A contactor shows its state by a red flag behind a small hole in its front; we need the clear piece that closes this hole. It sits in a pocket 3.1 mm wide and 6 high, whose floor has a 2 mm square sight hole at its centre. A trim panel covers the pocket. Measured from the pocket's floor, the panel's back is at 0.85 mm or more and its front at about 1.86. The panel's opening is 3 mm high, centred on the hole; it starts 1.5 mm left of centre and is open to the right. The piece should end flush with the panel within 0.1 mm and must not come out or fall in. There is no load but a fingertip. Indoors, in a distribution board. 200,000 a year.

The piece has to be clear, flush and held without glue that could cloud it. I mould it in polycarbonate, which is clear and tough.

The window is 2.8 mm square, so it covers the 2 mm hole and passes the panel's 3 mm opening. It is 1.9 deep, which brings it level with the panel within 0.1 mm. A foot, 0.8 thick and 4.8 high, reaches 0.9 mm behind the panel above and below the opening. The panel's back is at least 0.85 from the floor, so the foot is trapped but not squeezed. The gate sits on the foot's end, out of sight. A 0.2 mm chamfer breaks the front edges.

The model, in OpenSCAD:

```openscad
// Status window.

$fn = 96;

CROWN = 66.7;
WINDOW_X = 64.8;
WINDOW = 2.8;
WINDOW_FOOT = 4.8;
CHAMFER = 0.2;

// A block from x = 0 up to height, centred on the x axis.
module block(height, y, z) {
    translate([0, -y / 2, -z / 2])
        cube([height, y, z]);
}

module window() {
    height = CROWN - WINDOW_X;

    // the pane, chamfered around its outer face
    hull() {
        block(height - CHAMFER, WINDOW, WINDOW);
        block(height, WINDOW - 2 * CHAMFER, WINDOW - 2 * CHAMFER);
    }
    block(0.8, WINDOW, WINDOW_FOOT);  // the fascia traps this foot
}

window();
```
